Please design the outer lever of a hand-squeezed bone cutter: right jaw, joint and left handle in one piece. We need 3,000 a year.

Measure from the pivot, tool shut, jaw up, seen from the front. The other lever crosses through this one on a flat neck 3.15 mm thick with 1 mm root fillets, and swings 10.5°. A 2.95 mm pin, fast in this lever, joins them for good. At full opening a land on the other lever must stop this one 10.8 mm below the pivot, at the right flank, 6.5 mm out.

The 4.8 mm cutting edge meets its partner on the centre line, its middle 40.6 mm up and 7.3 mm forward. A 1 mm leaf spring lies on the handle's inner face, bent to a 90 mm radius. Its M2.5 screw sits 18.9 mm left and 99.7 mm down, and enters 2.2 mm.

Loads are 300 N on the handle 92 mm down, 680 N at the edge and 980 N at the pivot. It is steam sterilised at 134 °C.

The edge load sits 7.3 mm off the middle plane and twists the lever by 5.0 N·m, so the neck needs support on both faces. I cut a 3.2 mm slot through an 8 mm box. That gives 0.05 mm play and two 2.4 mm cheeks, thin enough to open and close hot around the other lever.

The slot's ends slant by 28° for the swing, and the jaw end flares a further 22°. A flat on each heel makes the opening stop. The cheeks are relieved inside, beside the heels, to clear the neck's fillets.

The lever is drop forged in stainless 420, since its bowed handle and swept jaw would waste most of a bar. It is milled soft, then hardened to 52 HRC. Near the box, the handle's 7.9 × 6.3 mm section carries some 700 MPa, against a yield of about 1,450. Its inner face follows the spring's 90 mm radius, with a blind M2.5 thread tapped 3.6 mm deep. Grooves across the back give grip.

CAD program (FreeCAD, mm):

```python
"""Female half. The slot is cut to size; its cheeks are opened hot for the male, and closed back to this shape."""

from math import cos, degrees, hypot, radians, sin, tan

import FreeCAD as App
import Part
from FreeCAD import Vector

FAR = 150  # beyond every piece
BOX_W, BOX_T = 13, 8
FACE_END = -26  # the flat faces have run out into the handle here
SLOT_T = 3.2
SLOT_L, SLOT_ANGLE, SLOT_R = 29, 28, 1.5  # slanted ends that clear the swing
SLOT_FLARE = 22  # the end at the jaw opens by so many degrees, and stays off the neck when a full grip springs the jaws
ROOT_GAP, ROOT_Y, ROOT_R = 0.25, 13.9, 4  # the roots stay apart, so that the edges meet first
JAW_ROOT_Y, JAW_ROOT_R = 12.6, 8
CORNER_Y, HEEL_Y = 10, -10.8  # outer corners of the cheeks, toward the jaw and toward the handle
HEEL_ANGLE, HEEL_L, HEEL_R = 5, 2.4, 3.5  # the flat, and the hollow beside it
HEEL_CHAMFER = 1.2  # inside the hollow, to clear the fillet of the neck
BORE = 3
JAW_ANGLE = 35
JAW_REACH = 37.4
BACK_Y, BACK_Z, BACK_R = 4, -5, 77
SCOOP_Y, SCOOP_Z, SCOOP_R = 17.5, 3, 3.5
FRONT_Y, FRONT_R = 21, 29
FACET = 0.5  # along both outer edges
TAPER_FROM, TAPER_R = 18, 100
NOSE_W, NOSE_DROP, NOSE_ANGLE, NOSE_R = 5.5, 2, 23, 3.5
BEVEL_ANGLE = 10  # ground; 42 degrees included at the edge
HOOK_ANGLE, HOOK_R = 52, 5
THROAT, THROAT_Y, THROAT_R = 2.2, 30.5, 10
THROAT_END, THROAT_RUN_OUT, HOOK_FROM, HOOK_RUN_OUT = 36, 2.2, 25, 3.2  # the cuts of throat and hook overlap
HANDLE_ANGLE, HANDLE_STRAIGHT, HANDLE_R, HANDLE_BOW = 14, 66, 90, 35
FLANK_END, FLANK_ANGLE, FLANK_R = -14, 18, 10  # where the flank of the box turns into the back of the handle
HANDLE_STOCK, DRAFT = 1, 6  # forged onto the inner face and milled off
HANDLE_ROWS = [  # along the inner face, width, depth, squareness
    (-3, 10.4, 7.6, 1), (1, 9.8, 7.3, 0.9), (5, 8.7, 6.6, 0.45), (9, 7.9, 6.3, 0.3), (14, 7.8, 6.2, 0.25),
    (21, 7.9, 6.2, 0.2), (31, 8.5, 6.1, 0.1), (42, 9.1, 6, 0), (53, 9.8, 6, 0), (63, 10.5, 6, 0),
    (73, 11.2, 5.9, 0), (83, 11.8, 5.7, 0), (93, 12, 5.5, 0), (102, 11.5, 4.9, 0), (108, 10.2, 4.2, 0),
    (112.5, 7.9, 3.2, 0), (115.3, 5.2, 2.2, 0), (116.6, 3, 1.5, 0), (117, 1.6, 1.1, 0)]
GROOVES, GROOVE_Y, GROOVE_PITCH = 19, -64.5, 3.1
GROOVE_R, GROOVE_DEPTH = 1, 0.45
GROOVE_WRAP, GROOVE_SWEEP = 9, 70  # each wraps round the back on that radius, through that angle
THREAD_D = 2.5
TAP_DRILL, TAP_DEPTH, DRILL_DEPTH = 2.05, 3.6, 4.3  # blind; the tap goes three pitches past the screw


def heading(angle):
    """Unit vector that leans from +Y toward +X."""
    return Vector(sin(radians(angle)), cos(radians(angle)), 0)


def upright_plane(origin, out):
    """A plane with x along a level direction and y up."""
    up = Vector(0, 0, 1)
    return App.Placement(origin, App.Rotation(out, up, out.cross(up), "XYZ"))


ROOT = Vector(ROOT_GAP, ROOT_Y, 0)
CORNER, HEEL = Vector(-BOX_W / 2, CORNER_Y, 0), Vector(BOX_W / 2, HEEL_Y, 0)
HEEL_FLAT = heading(HEEL_ANGLE - 90)
BOW_START = -ROOT - heading(HANDLE_ANGLE) * HANDLE_STRAIGHT
BOW_CENTRE = BOW_START + heading(HANDLE_ANGLE + 90) * HANDLE_R
SEAT = BOW_CENTRE - Vector(HANDLE_R, 0, 0)  # the screw sits at the deepest point of the bow
HOOK_PLANE = App.Placement(Vector(0, 0, 0), App.Rotation(Vector(1, 0, 0), JAW_ANGLE))
HOOK_NORMAL = Vector(0, -sin(radians(JAW_ANGLE)), cos(radians(JAW_ANGLE)))
SLOT_PLANE = upright_plane(Vector(0, 0, 0), heading(SLOT_ANGLE))


def corner_arc(before, corner, after, radius):
    """Start, middle, end and centre of the arc that rounds a corner."""
    back, on = (before - corner).normalize(), (after - corner).normalize()
    half_angle = back.getAngle(on) / 2
    inward = (back + on).normalize()
    centre = corner + inward * (radius / sin(half_angle))
    reach = radius / tan(half_angle)
    return corner + back * reach, centre - inward * radius, corner + on * reach, centre


def rounded_line(plane, *corners):
    """The edges of a line through the corners, each given as a point and its radius."""
    points = [plane.multVec(Vector(*point)) for point, _ in corners]
    radii = [radius for _, radius in corners]
    edges = []
    last = points[0]
    for before, corner, after, radius in zip(points, points[1:], points[2:], radii[1:]):
        if radius:
            start, middle, end, _ = corner_arc(before, corner, after, radius)
            edges += [Part.makeLine(last, start), Part.Arc(start, middle, end).toShape()]
            last = end
        else:
            edges.append(Part.makeLine(last, corner))
            last = corner
    return edges + [Part.makeLine(last, points[-1])]


def extrude_both(face, reach):
    """Extrude a face by the vector, and as far the other way."""
    return face.translated(reach * -1).extrude(reach * 2)


def across_handle(along):
    """The plane across the handle, with x toward its back."""
    out = heading(HANDLE_ANGLE - 90 - degrees(max(along - HANDLE_STRAIGHT, 0) / HANDLE_R))
    origin = BOW_CENTRE + out * HANDLE_R + heading(HANDLE_ANGLE) * max(HANDLE_STRAIGHT - along, 0)
    return upright_plane(origin, out)


def forged_handle():
    """The half-round handle, with stock and draft on its inner face."""
    sections = []
    for along, width, depth, square in HANDLE_ROWS:
        plane = across_handle(along)
        shape = [(0, 0.9), (0.8 + 0.3 * square, 1.25), (1.2 - 0.15 * square, 0.3 + 1.2 * square)]  # half round to square
        poles = [(x * (depth + HANDLE_STOCK) - HANDLE_STOCK, y * width / 2) for x, y in shape]
        poles += [(x, -y) for x, y in reversed(poles)]
        poles = [plane.multVec(Vector(x, y, 0)) for x, y in poles]
        ridge = plane.multVec(Vector(-HANDLE_STOCK - width / 2 * tan(radians(DRAFT)), 0, 0))
        back = Part.BezierCurve()
        back.setPoles(poles)
        sections.append(Part.Wire([
            back.toShape(), Part.makeLine(poles[-1], ridge), Part.makeLine(ridge, poles[0])]))
    return Part.makeLoft(sections, True, False, False, 8)


def plan_outline():
    """A half from the front: inner face of the handle, shoulders, throat and flank."""
    flank = Vector(-BOX_W / 2, FLANK_END, 0)
    bow_middle = BOW_CENTRE + heading(HANDLE_ANGLE - 90 - HANDLE_BOW / 2) * HANDLE_R
    bow_end = BOW_CENTRE + heading(HANDLE_ANGLE - 90 - HANDLE_BOW) * HANDLE_R
    edges = rounded_line(
        App.Placement(),
        (BOW_START, 0), (-ROOT, ROOT_R), (HEEL + HEEL_FLAT * HEEL_L, HEEL_R), (HEEL, 0), ((BOX_W / 2, FAR), 0),
        ((-BOX_W / 2, FAR), 0), ((-BOX_W / 2, THROAT_END), 0), ((THROAT, THROAT_END), THROAT_RUN_OUT),
        ((THROAT, THROAT_Y), THROAT_R), ((ROOT_GAP, JAW_ROOT_Y), JAW_ROOT_R), (CORNER, 0), (flank, FLANK_R),
        (flank - heading(FLANK_ANGLE) * FAR, 0), (bow_end, 0))
    edges.append(Part.Arc(bow_end, bow_middle, BOW_START).toShape())
    return Part.Face(Part.Wire(edges))


def hollow_centre():
    """Centre of the hollow beside the heel."""
    return corner_arc(-ROOT, HEEL + HEEL_FLAT * HEEL_L, HEEL, HEEL_R)[3]


def side_outline():
    """The head from the side, before its faces are cut: the scoop and the sweep of the jaw."""
    def swept(y, z, radius, angle):
        """Point on an arc that leaves (y, z) level and curls upward."""
        return Vector(0, y + radius * sin(radians(angle)), z + radius * (1 - cos(radians(angle))))

    front = [swept(FRONT_Y, SCOOP_Z, FRONT_R, angle) for angle in (0, 25, 50)]
    back = [swept(BACK_Y, BACK_Z, BACK_R, angle) for angle in (34, 17, 0)]
    scoop = [swept(SCOOP_Y, SCOOP_Z, SCOOP_R, angle) for angle in (-75, -37.5, 0)]
    low, high = Vector(0, FACE_END, -BOX_T), Vector(0, FACE_END, BOX_T)
    return Part.Face(Part.Wire([
        Part.Arc(*front).toShape(),
        Part.makeLine(front[-1], back[0]),
        Part.Arc(*back).toShape(),
        Part.makeLine(back[-1], low),
        Part.makeLine(low, high),
        Part.makeLine(high, scoop[0]),
        Part.Arc(*scoop).toShape(),
        Part.makeLine(scoop[-1], front[0]),
    ]))


def nose_outline():
    """The outside of the jaw, seen along its edge: tapered flank and round nose."""
    nose = Vector(NOSE_W, JAW_REACH - NOSE_DROP, 0)
    return Part.Face(Part.Wire(rounded_line(
        HOOK_PLANE,
        ((BOX_W / 2, -FAR), 0), ((BOX_W / 2, TAPER_FROM), TAPER_R), (nose, NOSE_R),
        (nose + heading(NOSE_ANGLE - 90) * (BOX_W / 2), 0), ((-BOX_W, JAW_REACH), 0), ((-BOX_W, -FAR), 0),
        ((BOX_W / 2, -FAR), 0))))


def hook_outline():
    """What is cut from the jaw, seen along its edge: the hollow of the hook and the ground bevel."""
    edge = Vector(0, JAW_REACH, 0)
    return Part.Face(Part.Wire(rounded_line(
        HOOK_PLANE,
        ((-BOX_W, HOOK_FROM), 0), ((THROAT, HOOK_FROM), HOOK_RUN_OUT),
        ((THROAT, JAW_REACH - THROAT * tan(radians(HOOK_ANGLE))), HOOK_R),
        (edge, 0), (edge + heading(90 + BEVEL_ANGLE) * BOX_W, 0), ((-BOX_W, FAR), 0),
        ((-BOX_W, HOOK_FROM), 0))))


def rough_head():
    """Box and jaw, shaped from the side and the outside only."""
    side = extrude_both(side_outline(), Vector(BOX_W / 2 + 1, 0, 0))
    return side.common(extrude_both(nose_outline(), HOOK_NORMAL * FAR))


def facet_edges(head):
    """The edges where the outside of the jaw meets its front and its back."""
    return [edge for edge in head.Edges if not isinstance(edge.Curve, Part.Line) and edge.CenterOfMass.x > 0]


def on_back(edge):
    """Whether an edge lies on the sweep of the back."""
    point = edge.Vertexes[0].Point
    return abs(hypot(point.y - BACK_Y, point.z - BACK_Z - BACK_R) - BACK_R) < 0.01


def facet_cutter(edge, head):
    """What the facet takes off along one edge: a triangle, carried square to the edge."""
    one, other = head.ancestorsOfType(edge, Part.Face)
    sections = []
    for point in edge.discretize(9):
        n1 = one.normalAt(*one.Surface.parameter(point))
        n2 = other.normalAt(*other.Surface.parameter(point))
        p1 = point - (n2 - n1 * n1.dot(n2)).normalize() * FACET
        p2 = point - (n1 - n2 * n1.dot(n2)).normalize() * FACET
        overrun = (p1 - p2) * 0.5
        sections.append(Part.makePolygon([p1 + overrun, p2 - overrun, point + (n1 + n2) * FACET], True))
    return Part.makeLoft(sections, True, False, False, 8)


def faceted_head():
    """The rough head with both its outer edges broken."""
    head = rough_head()
    edges = facet_edges(head)
    cutters = [facet_cutter(edge, head) for edge in edges if not on_back(edge)]
    return head.makeChamfer(FACET, [edge for edge in edges if on_back(edge)]).cut(cutters)


def groove_floors(handle):
    """The deepest point of each grip groove."""
    floors = []
    for k in range(GROOVES):
        y = GROOVE_Y - k * GROOVE_PITCH
        ray = Part.makeLine(Vector(0, y, 0), Vector(-FAR, y, 0))
        back = min(ray.common(handle).Vertexes, key=lambda vertex: vertex.X)
        floors.append(back.Point + Vector(GROOVE_DEPTH, 0, 0))
    return floors


def lever():
    """The half before its slot is cut, with the jaw on +X and the handle on -X."""
    handle = forged_handle()
    above_handle = Part.makeBox(2 * FAR, 2 * FAR, FAR, Vector(-FAR, -FAR, 0))
    above_handle.Placement = across_handle(0)
    half = (
        faceted_head()
        .common(above_handle)
        .fuse(handle)
        .common(extrude_both(plan_outline(), Vector(0, 0, FAR)))
        .cut(extrude_both(hook_outline(), HOOK_NORMAL * FAR))
    )
    for z in (BOX_T, -BOX_T):  # faces of the box
        half = half.cut(Part.makeBox(
            3 * BOX_W, FRONT_Y - FACE_END, BOX_T, Vector(-1.5 * BOX_W, FACE_END, z - BOX_T / 2)))

    origin, y_axis = Vector(0, 0, 0), Vector(0, 1, 0)
    circle = Part.Circle(Vector(-GROOVE_WRAP - GROOVE_R, 0, 0), Vector(0, 0, 1), GROOVE_R)
    profile = Part.Face(Part.Wire([circle.toShape()]))
    groove = profile.rotated(origin, y_axis, -GROOVE_SWEEP / 2).revolve(origin, y_axis, GROOVE_SWEEP)
    half = half.cut([groove.translated(floor + Vector(GROOVE_WRAP, 0, 0)) for floor in groove_floors(handle)])

    return (
        half
        .cut(Part.makeCylinder(THREAD_D / 2, 2 * TAP_DEPTH, SEAT - Vector(TAP_DEPTH, 0, 0), Vector(1, 0, 0)))
        .cut(Part.makeCylinder(TAP_DRILL / 2, DRILL_DEPTH, SEAT, Vector(-1, 0, 0)))
        .cut(Part.makeCylinder(BORE / 2, 2 * FAR, Vector(0, 0, -FAR)))
    )


def slot_outline():
    """The slot on its own plane, with rounded corners."""
    corners = [
        SLOT_PLANE.multVec(Vector(x * SLOT_L / 2, y * SLOT_T / 2, 0))
        for x, y in ((-1, -1), (1, -1), (1, 1), (-1, 1))]
    arcs = [corner_arc(corners[k - 1], corners[k], corners[(k + 1) % 4], SLOT_R) for k in range(4)]
    edges = []
    for k in range(4):
        start, middle, end, _ = arcs[k]
        edges += [Part.Arc(start, middle, end).toShape(), Part.makeLine(end, arcs[(k + 1) % 4][0])]
    return Part.Face(Part.Wire(edges))


slot = slot_outline()
flare = slot.extrude(heading(SLOT_ANGLE + SLOT_FLARE - 90) * BOX_W)
slot = extrude_both(slot, heading(SLOT_ANGLE + 90) * BOX_W).fuse(flare).removeSplitter()
female = lever().cut(slot)
for side in (1, -1):
    female = female.cut(Part.makeCone(
        HEEL_R + HEEL_CHAMFER, 0, HEEL_R + HEEL_CHAMFER,
        hollow_centre() + Vector(0, 0, side * SLOT_T / 2), Vector(0, 0, side)))

result = female
Part.show(result)
```
